- Carries both sliding hip units of a gait trainer. Datum: its middle; x across, z up.
- Behind: two steel tubes, 900 mm long and 50 mm high, at z ±95. M8 screws come through them at x ±120 and ±410.
- In front, on each side: two size 20 profile rails, 176 mm long, at x 285, z ±80, with M5 screws 60 mm apart. They must lie in one plane.
- A nut block, 20 wide and 44 high, passes through from the slide at x 320. It travels 20 mm in and 40 mm out, and must be stopped there. A cable gland at x 250 travels with it.
- Behind, at x 438: a screw's bearing block, two M6 at z ±13.
- Seat pad: M6 at x ±85, z ±48.
- In front: the body's shell, on eight M5 posts at x ±110 and ±410, z ±55.
- Behind: a circuit board, four M3 at x ±61, z ±31; an inclinometer, two M4 at x ±23, z 53; an earth screw, M5 at x -40, z -52.
- Load: 260 N m from each hip, so 1.6 kN pull or push on each rail.
- 30 a year.

The rails need one flat face across both sides, which a welded frame can't give. A single 15 mm tooling plate of 6061 does, bolted to the frame's tubes over shims. They fill the gap at each of the eight M8 screws before these are tightened; without them the screws would bend the plate to the tubes, and the rails with it. It is laser-cut to 900 x 244 mm, which just covers both tubes. The holes are then drilled and tapped in a jig.

Each nut block gets a window 80 mm long and 54 mm high. The 20 mm block has exactly its 60 mm of travel in it, so the window's ends are the stops. A 28 mm slot leads inboard from it for the gland.

A rail that pulls bends the plate between screws 290 mm apart: 1.6 kN x 290 / 4 = 116 N m. Above the window 95 mm of plate remain, 90 beside a screw hole, so the stress is about 35 MPa. A rail that pushes rests on the tube behind or, where shims leave a gap, bends the plate no more than one that pulls.

CAD program (FreeCAD, mm):

```python
"""Hip beam. The origin is the middle of its rear face; the front looks toward -Y."""

import FreeCAD as App
import Part
from FreeCAD import Vector

WIDTH_TRAVEL = (-20, 40)
CLEAR = {3: 3.4, 4: 4.5, 5: 5.5, 6: 6.6, 8: 9, 10: 11, 16: 17.5}  # ISO 273 clearance holes
BED_EARTH_AT = (-40, -52)
BED_BOARD = (130, 70)
BOARD_EDGE = 4
BEAM_HALF, BEAM_H, BEAM_T, BEAM_TUBE_Z, BEAM_BOLT_X = 450, 244, 15, 95, (-410, -120, 120, 410)
BODY_POSTS = [(x, z) for x in (-410, -110, 110, 410) for z in (-55, 55)]
WAY_Z = 80
WAY_X = 285
WAY_HOLES = (-60, 0, 60)
NUT_X = 320
JOURNAL_X = 438
NUT_BLOCK = (20, 44)
BRACKET_SCREWS = (-13, 13)
LEVEL_Z = 53
LEVEL_SCREW_X = (-23, 23)
SEAT_POSTS = [(x, z) for x in (-85, 85) for z in (-48, 48)]
CARRIAGE_GLAND_X = 250


def four(apart, centre=(0, 0)):
    return [(centre[0] + i * apart[0] / 2, centre[1] + j * apart[1] / 2) for i in (-1, 1) for j in (-1, 1)]


def board_holes(size, centre=(0, 0)):
    """At the corners, and on a long board half-way between them."""
    corners = four((size[0] - 2 * BOARD_EDGE, size[1] - 2 * BOARD_EDGE), centre)
    return corners + [(centre[0], y) for _, y in corners[:2] if size[0] > 150]


def oblong(u, v, r):
    """A block as thick as the beam, from u[0] to u[1] in X and v[0] to v[1] in Z, its corners rounded."""
    block = Part.makeBox(u[1] - u[0], BEAM_T, v[1] - v[0], Vector(u[0], -BEAM_T, v[0]))
    return block.makeFillet(r, [e for e in block.Edges if e.BoundBox.YLength > BEAM_T / 2])


def round_ended(x, end, r):
    """A channel along X with a round end about x, open and square at end."""
    s = 1 if end > x else -1
    low, high = Vector(x, 0, -r), Vector(x, 0, r)
    arc = Part.Arc(low, Vector(x - s * r, 0, 0), high).toShape()
    sides = Part.makePolygon([high, Vector(end, 0, r), Vector(end, 0, -r), low])
    return Part.Face(Part.Wire([arc] + sides.Edges)).extrude(Vector(0, -BEAM_T, 0))


def span(size, middle=0):
    return middle - size / 2, middle + size / 2


def pierce(points, d):
    return [Part.makeCylinder(d / 2, BEAM_T, Vector(x, 0, z), Vector(0, -1, 0)) for x, z in points]


slot = (NUT_X - NUT_BLOCK[0] / 2 + WIDTH_TRAVEL[0], NUT_X + NUT_BLOCK[0] / 2 + WIDTH_TRAVEL[1])  # its ends stop the nut bracket
beam = oblong(span(2 * BEAM_HALF), span(BEAM_H), 10)
cuts = []
for s in (-1, 1):
    cuts.append(oblong(sorted(s * x for x in slot), span(NUT_BLOCK[1] + 10), 4))
    cuts.append(round_ended(s * (CARRIAGE_GLAND_X + WIDTH_TRAVEL[0] - 15), s * NUT_X, 14))
    cuts += pierce([(s * (WAY_X + x), z) for x in WAY_HOLES for z in (-WAY_Z, WAY_Z)], 5)
    cuts += pierce([(s * JOURNAL_X, z) for z in BRACKET_SCREWS], CLEAR[6])
cuts += pierce([(x, z) for x in BEAM_BOLT_X for z in (-BEAM_TUBE_Z, BEAM_TUBE_Z)], 8)
cuts += pierce(BODY_POSTS + [BED_EARTH_AT], 5)
cuts += pierce(SEAT_POSTS, CLEAR[6])
cuts += pierce([(x, LEVEL_Z) for x in LEVEL_SCREW_X], 4)
cuts += pierce(board_holes(BED_BOARD), 3)

result = beam.cut(cuts)
Part.show(result)
```
